Needed 240 times a year, this part closes the rear of a servo motor in a robot joint, and holds the rotor's locating bearing, a brake and the carrier of the drive electronics in line. With heights from the motor case's rim, positive away from the motor, the case has a 112 mm bore, a 124 mm outside and four M3 threads on a 118 mm circle; the bearing, 47 mm outside and 12 wide, lies from −7 to +5; the brake, 72 mm across with a 37 mm bore and giving 6.5 N m, stands at +5 with three M3 screws on a 64 mm circle; and the carrier, with a 77 mm bore, stands at +11 with four M4 screws on an 86 mm circle. The windings, between 78 and 106 mm in diameter, end at −4 and the magnets at −10, and heat from the electronics has to pass through into the case. Seen from the carrier's side and counted anticlockwise, with the joint's side port at 90°, the case's threads begin at −15°, the brake's screws at 90° and the carrier's at 45°, each set evenly spaced.

Four things must share one axis here, so this is a turned part. Bearing seat, brake recess and the carrier's 77 mm spigot are cut in one chucking. The 112 mm pilot for the motor case follows in soft jaws.

Aluminium 6061 carries the electronics' heat outward through a flange 11 mm thick and 124 mm across.

The bearing needs no ring or nut. Its outer race rests on a lip with a 41 mm bore, and the brake clamps it from the other side. A race of this size may be up to 0.12 mm narrower than its 12 mm, and a seat 12 mm deep would leave the rotor that much float. So the seat is 0.15 to 0.18 mm shallower, and the brake bears on the race, at least 0.03 mm clear of the recess's floor. The seat reaches down toward the magnets in a 53 mm boss that fits inside the windings and stops 1.5 mm short of the magnets. The rest of the underside stays 1 mm clear of the windings.

The brake's recess is 72.6 mm wide, for a 72 mm brake. Under its screws 7.8 mm of metal is left for the M3 threads.

CAD program (build123d, mm):

```python
"""Large bearing plate. The motor case's rim lies at z = 155, and +z points away from the motor."""

import math
from collections import namedtuple
from types import SimpleNamespace
from build123d import *

PITCH = {3: 0.5, 4: 0.7, 5: 0.8, 6: 1, 8: 1.25, 10: 1.5, 12: 1.75, 16: 2}
CLEAR = {3: 3.4, 4: 4.5, 5: 5.5, 6: 6.6, 8: 9, 10: 11, 12: 13.5, 16: 17.5}
SLIP = 0.04
LEAD = 0.5  # lead-in chamfer
NIP = 0.165  # a 12 mm race stands this far out of its seat, 0.15 to 0.18, for the brake to clamp


def joint_size(**sizes):
    """One size of joint. z runs from the output face to the cap, +y toward the side port."""
    s = SimpleNamespace(**sizes)
    s.body = s.neck + 4
    s.hub_top = s.seal + s.cross.width  # top of the output bearing
    s.floor = s.hub_top + HUB_WASHER  # underside of the flexspline
    s.spline_z = s.floor + s.cup_h  # underside of the circular spline
    s.gear_h = s.spline_z + s.spline_h
    s.case_z = s.gear_h + s.case_t  # underside of the housing's web
    s.web_z = s.case_z + s.web_t
    s.front_z = s.gear_h + 3  # front bearing, which floats on its wave spring
    s.stator_z = s.front_z + s.front.width + s.turns + 1
    s.plate_z = s.stator_z + s.stack + s.turns + 4  # rim of the motor case
    s.pilot_z = s.plate_z - 3
    s.rear_z = s.stator_z + s.stack + s.rear_up  # rear bearing, which locates the rotor both ways
    s.brake_z = s.rear_z + s.bearing.width
    s.carrier_z = s.brake_z + s.brake_sunk  # where the board's carrier stands
    s.hub_z = s.brake_z + s.brake_h + 6  # top of the brake's hub
    s.reader_z = s.hub_z + 4
    s.ring_z = s.reader_z + BOARD_T + ENCODER_GAP  # output encoder ring, on the wire tube's shoulder
    s.lid_z = s.reader_z + 6  # underside of the carrier's lid
    s.board_z = s.lid_z + LID_T + BOARD_GAP
    s.tie_z = s.board_z + BOARD_T + s.tie_h
    s.hub_h = s.hub // 4 + 1
    s.shaft_z = s.spline_z - 1 - s.hub_h
    s.nose = s.bearing.bore - 2
    s.bolts = ring(s.bolt_circle, 8, 22.5)
    s.pin_at = [(0, s.bolt_circle / 2)]
    s.pin_slot = s.pin_l / 2 + 1  # depth of the slot that takes the dowel's free half
    s.seal_bolts = ring(s.seal_circle, 8)
    places, spare = ring(s.web_circle, 16), (3, 4, 5, 12)  # the port's cables, the cap's bosses and the motor's leads take four places
    s.web_bolts = [p for k, p in enumerate(places) if k not in spare]
    s.cased = s.spline < s.gear  # the circular spline lies in the gear case; else on it, with the web's screws through it
    s.gear_top = s.gear_h if s.cased else s.spline_z
    s.spline_bolts = ring(s.spline_circle, 12) if s.cased else [places[k] for k in spare]
    s.plate_bolts = ring((s.case + s.stator) / 2, 4, -15)
    s.brake_bolts = ring(s.brake_circle, 3, 90)
    s.posts = ring(s.post_circle, 4, 45)
    across, along = math.sin(math.radians(22.5)), math.cos(math.radians(22.5))
    s.cap_high = [(side * s.cap_circle / 2 * across, s.cap_circle / 2 * along) for side in (-1, 1)]
    s.cap_low = [(side * s.cap_corner[0], -s.cap_corner[1]) for side in (-1, 1)]
    return s


def ring(circle, count, start=0):
    return [(circle / 2 * math.cos(a), circle / 2 * math.sin(a)) for a in (math.radians(start + 360 * k / count) for k in range(count))]


Bearing = namedtuple("Bearing", "name bore outside width shoulder")
B6005 = Bearing("6005", 25, 47, 12, 31)
B6805 = Bearing("6805", 25, 37, 7, 28)
B6802 = Bearing("6802", 15, 24, 5, 17)
RB9016 = Bearing("RB9016", 90, 130, 16, 100)
HUB_WASHER = 3
ENCODER_GAP = 0.8
LID_T = 6
BOARD_GAP = 4
Board = namedtuple("Board", "d flat bore pegs")  # a disc, cut flat toward the port; pegs: holes for the motor socket
BIG_BOARD = Board(118, 48, 19, [(-10.87, -49.5), (10.87, -49.5)])
BOARD_T = 1.6
BIG_PARTS = dict(
    family="Big", turns=6, front=B6805, shaft_seal=32, bearing=B6005, rear_up=3, hub=36, tube=17, tube_bore=13, steady=B6802,
    brake=72, brake_h=24, brake_sunk=6, brake_circle=64, brake_bolt=3, post=4, post_circle=86, carrier=96, carrier_bore=77, window=40,
    gap_pad=(36, 24), tie_h=17, board=BIG_BOARD, collar_t=12, lead=8, notch=(14, 12))
LARGE = joint_size(
    name="Large", neck=170, back=100, corner=62, step=30, axis=106, port=110, wall=7, top=254, edge=18, pad=6,
    seam=((-55, 148), (66, 197)), cap_circle=158.5, cap_corner=(71.5, 65), cap_screw=4,
    gear=155, spline=155, spline_h=19, spline_circle=140, spline_bolt=6, cup=114, cup_h=38, boss_t=5, boss_bore=36, waist=120,  # component set, size 45
    cross=RB9016, seal=8, seal_d=120, seal_circle=141, seal_bolt=5, pilot=40, way=26, bolt=10, bolt_circle=74, port_t=18, pin=6, pin_l=16,
    web_bolt=8, web_circle=140, case=124, case_t=8, web_t=8, stator=112, rotor=75, stack=44, **BIG_PARTS)
LOW = (Align.CENTER, Align.CENTER, Align.MIN)


def section(points, plane=Plane.XZ):
    """A closed outline through (u, v) or (u, v, corner radius)."""
    with BuildSketch() as sketch:
        Polygon(*[p[:2] for p in points], align=None)
        for p in points:
            if len(p) > 2:
                fillet(sketch.vertices().sort_by_distance(p[:2])[0], p[2])
    face = sketch.face()
    return plane * (face if face.normal_at().Z > 0 else -face)


def turned(points):
    """A full turn of (radius, z) about Z."""
    revolve(section(points), Axis.Z)


def rounds(points, d, z0, z1, plane=Plane.XY, mode=Mode.ADD):
    """Cylinders at points of a plane, from z0 to z1 along its normal."""
    with Locations(*[plane.location * Pos(u, v, min(z0, z1)) for u, v in points]):
        Cylinder(d / 2, abs(z1 - z0), align=LOW, mode=mode)


def holes(points, d, z0, z1, plane=Plane.XY):
    rounds(points, d, z0, z1, plane, Mode.SUBTRACT)


def blind_taps(points, d, z0, z1, plane=Plane.XY):
    """Threads from z0 to z1, drilled three pitches deeper."""
    holes(points, d, z0, z1, plane)
    holes(points, d - PITCH[d], z0, z1 + math.copysign(3 * PITCH[d], z1 - z0), plane)


def bearing_plate_outline(s):
    """The rear bearing's outer ring is clamped between the lip and the brake, which stands on it in the recess."""
    b, pilot, recess, spigot = s.bearing, (s.stator - SLIP) / 2, s.brake / 2 + 0.3, (s.carrier_bore - SLIP) / 2
    seat, lip, under, floor, top = b.outside / 2, b.outside / 2 - b.width / 4, s.rear_z - 1.5, s.brake_z - NIP, s.carrier_z + 2
    boss = [(seat + 3, under), (seat + 3, s.pilot_z)] if under < s.pilot_z else []
    return [(lip, under), *boss, (pilot - LEAD, s.pilot_z), (pilot, s.pilot_z + LEAD), (pilot, s.plate_z), (s.case / 2, s.plate_z), (s.case / 2, s.carrier_z - LEAD), (s.case / 2 - LEAD, s.carrier_z),
            (spigot, s.carrier_z), (spigot, top - LEAD), (spigot - LEAD, top), (recess, top), (recess, floor), (seat + LEAD, floor), (seat, floor - LEAD), (seat, s.rear_z), (lip, s.rear_z)]


s = LARGE

with BuildPart() as plate:
    turned(bearing_plate_outline(s))
    holes(s.plate_bolts, CLEAR[3], s.pilot_z, s.carrier_z)
    holes(s.brake_bolts, s.brake_bolt, s.pilot_z, s.brake_z)
    blind_taps(s.posts, s.post, s.carrier_z, s.carrier_z - 1.5 * s.post - 1)

result = plate.part
```
